- This disc closes the 200 mm bore of an ultra-high-vacuum valve. It slides into line, then balls push it straight onto its seat.
- Datum: disc centre, on the middle plane of the moving pack.
- Seat: flat ring, 200.8 to 220 mm across, 12.5 mm from the datum plane.
- Seal: rubber ring on a 207.2 mm circle, foot 5.6 mm wide, 3.6 mm high. It needs at least 0.3 mm of clearance while sliding and 20 to 28% squeeze when shut.
- Balls: 24, 7 mm, centres 3.5 mm from the datum plane, on a 172 mm circle. They roll 10.2 mm down to become concentric with the disc. Shut, they must still be pushed back slightly, which keeps the drive locked.
- A 7.6 mm carriage runs behind the disc.
- Eight 8 mm studs with 11 mm heads, at (±31, ±65) and (±69, ±26), must not leak.
- 1.6 bar from either side, 5.4 kN; 250 °C bake.
- Yearly need: 400.

Thickness is shared between strength and the clearance at the seat. At 6.7 mm, with the inner face 3.95 mm from the middle plane, the seal stands 1.1 mm proud and passes the seat with 0.75 mm to spare. Two 2 mm deep pockets in the sealing face leave 4.7 mm: 1.24 × 0.16 × 103.6² / 4.7² = 96 MPa. That is 57% of 316L's 170 MPa yield when cold, and about 80% of the roughly 120 MPa that it keeps at 250 °C.

The disc is laser-cut and faced, then milled.

- Each ball has a ramp 11.7 mm long, curved at about 39 mm radius. It starts at 17.5° for quick lift and is down to about 3° when shut. There, small errors in ball position hardly change the squeeze, yet the slope still pushes the balls back.
- The seal groove is 5.6 mm wide and 2.5 mm deep. The 216 mm diameter leaves a 1.6 mm rim outside it.
- Stud holes have 14 mm recesses, 1.6 mm deep, so a sealing weld fits round each head below the face.

CAD program (CadQuery, mm):

```python
"""Gate. The origin is the disc's centre on its inner face, 3.95 mm from the datum plane; z points to the seat, y up."""

from math import acos, asin, cos, degrees, radians, sin, sqrt
import cadquery as cq

FLANGE_D = 254
SEAT_Y = 12.5
PORT_Z = FLANGE_D / 2
DRIVE_X = 40
PIVOT, LEVER_L, CRANK_L, CRANK_ANGLE, LONG_LINK, SHORT_LINK = (75, 521), 176, 39, 39, 110.2, 42
GATE_D = 216
PLATE_T = 6.7
PLATE_Y = 3.95
SEAL_R = 103.6
SEAL_W = 5.6
SEAL_DEEP = 2.5
SPRING_STUDS = [(x, y) for x in (-31, 31) for y in (-65, 65)]
GUIDE_STUDS = [(x, y) for x in (-69, 69) for y in (-26, 26)]
STUD_D = 8
STUD_SINK_D = 14
STUD_SINK = 1.6
GATE_POCKET_X, GATE_POCKET, GATE_POCKET_DEEP = 26, (24, 20, 3.5), 2
BALL_D, BALL_CIRCLE, BALL_ANGLES, DETENT_D = 7, 172, (7.5, 22.5, 35, 46, 57, 82), 7.938  # in each quarter, clear of the studs
SPARE_RUN, SEAT_GAP = 1.5, 0.1  # from the carriage's lowest place to the detents' crests; metal to metal at the crests
LUG_Z = 128


def polar(centre, radius, angle):
    return centre[0] + radius * cos(radians(angle)), centre[1] + radius * sin(radians(angle))


def linkage(angle):
    """The pins (x, z) at the stem's eye, the crank, the lever's tip and the carriage's lug."""
    crank, tip = polar(PIVOT, CRANK_L, angle - CRANK_ANGLE), polar(PIVOT, LEVER_L, angle)
    eye = DRIVE_X, crank[1] + sqrt(SHORT_LINK**2 - (crank[0] - DRIVE_X) ** 2)
    return eye, crank, tip, (0, tip[1] - sqrt(LONG_LINK**2 - tip[0] ** 2))


DEAD_CENTRE = 180 + degrees(acos(PIVOT[0] / (LEVER_L + LONG_LINK)))
OVERRUN = PORT_Z + LUG_Z - linkage(DEAD_CENTRE)[3][1]  # the carriage goes on this far after the gate has halted
LIFT = SEAT_Y - SEAT_GAP / 2 - PLATE_Y - PLATE_T  # of the gate, with the balls on their crests; a plate behind the carriage moves as far the other way
BALLS = [polar((0, OVERRUN), BALL_CIRCLE / 2, side + way * a) for side in (0, 180) for way in (1, -1) for a in BALL_ANGLES]  # centred on the gate when it is locked


def detent_arch():
    """Centre (y, z) and radius of the arc that a detent follows beside its ball, and the angle from its crest to its deep end."""
    run = OVERRUN + SPARE_RUN
    radius = (run**2 + LIFT**2) / (2 * LIFT)
    return (-run, BALL_D / 2 - PLATE_Y - LIFT + radius), radius + (DETENT_D - BALL_D) / 2, degrees(asin(run / radius))


def detent_plate():
    """A disc with a detent for each ball in its inner face: 18 degrees at first and 3 where the gate is locked, so that the seal
    holds the lever on its stop. The grooves fit the balls closely, and harden as they are run in"""
    centre, radius, deep = detent_arch()
    cap = (
        cq.Workplane("XZ", origin=(0, 0, -radius))
        .moveTo(-DETENT_D / 2, 0)
        .threePointArc((0, DETENT_D / 2), (DETENT_D / 2, 0))
        .close()
        .revolve(180, (0, 0, 0), (1, 0, 0))
    )
    detent = (
        cq.Workplane("XZ")
        .moveTo(0, -radius)
        .circle(DETENT_D / 2)
        .revolve(deep, (0, 0, 0), (1, 0, 0))
        .union(cap)
        .union(cap.mirror("XZ").rotate((0, 0, 0), (1, 0, 0), deep))  # round ends
        .translate((0, *centre))
        .val()
    )
    detents = cq.Workplane().pushPoints(BALLS).eachpoint(lambda place: detent.moved(place))
    return cq.Workplane().circle(GATE_D / 2).extrude(PLATE_T).cut(detents)


pockets = (
    cq.Workplane(origin=(0, 0, PLATE_T))
    .rarray(2 * GATE_POCKET_X, 1, 2, 1)
    .rect(*GATE_POCKET[:2])
    .extrude(-GATE_POCKET_DEEP)
    .edges("|Z")
    .fillet(GATE_POCKET[2])
)

gate = (
    detent_plate()
    .faces(">Z")
    .workplane(origin=(0, 0, 0))
    .circle(SEAL_R + SEAL_W / 2)
    .circle(SEAL_R - SEAL_W / 2)
    .cutBlind(-SEAL_DEEP)
    .cut(pockets)
    .pushPoints(SPRING_STUDS + GUIDE_STUDS)
    .cboreHole(STUD_D, STUD_SINK_D, STUD_SINK)
)

result = gate
```
